A robot carries a row of cartons on a fork, and this piece stops the row from sliding off the tips. It spans two upright side plates whose inner faces are 960 mm apart, and it should also tie these together.

Heights count from the row's underside. Cartons are 100 to 165 mm tall. The piece passes over conveyor fittings that rise 20 mm, as the gripper comes down onto a row and leaves it upward. Two welded braces back it, 97 mm up and 320 mm to each side of the middle. In an emergency stop, 120 kg pushes on it at 9 m/s², spread over 850 mm. Weight is part of the robot's payload; 300 a year.

The push is 120 × 9 = 1,080 N, spread over 850 mm. Between braces 640 mm apart this bends the piece with about 65 N m. A flat 6061-T6 plate, 12.7 mm thick and 110 mm high, has a modulus of 2,960 mm³ and sees 22 MPa, which welded aluminium bears easily.

It stands from 25 to 135 mm above the row's underside. The lower edge clears the conveyor's fittings, yet lies under the middle of the lowest carton, 50 mm up, so the carton is stopped rather than tipped. The upper edge leaves room to weld the braces on behind.

At 960 mm it just fills the gap, and a weld at each end makes it the tie. A plain laser-cut rectangle with no holes or folds is enough.

CAD program (CadQuery, mm):

```python
"""Stop plate, drawn lying flat: y runs up from its lower edge, which stands 25 mm above the row's underside, and z toward the row."""

import cadquery as cq

PLATE_T = 12.7
SIDE_Y = 480

STOP_PLATE_H = 110

# it holds a rated row at the 9 m/s2 of an emergency stop
result = cq.Workplane("XY").box(2 * SIDE_Y, STOP_PLATE_H, PLATE_T, centered=(True, False, False))
```
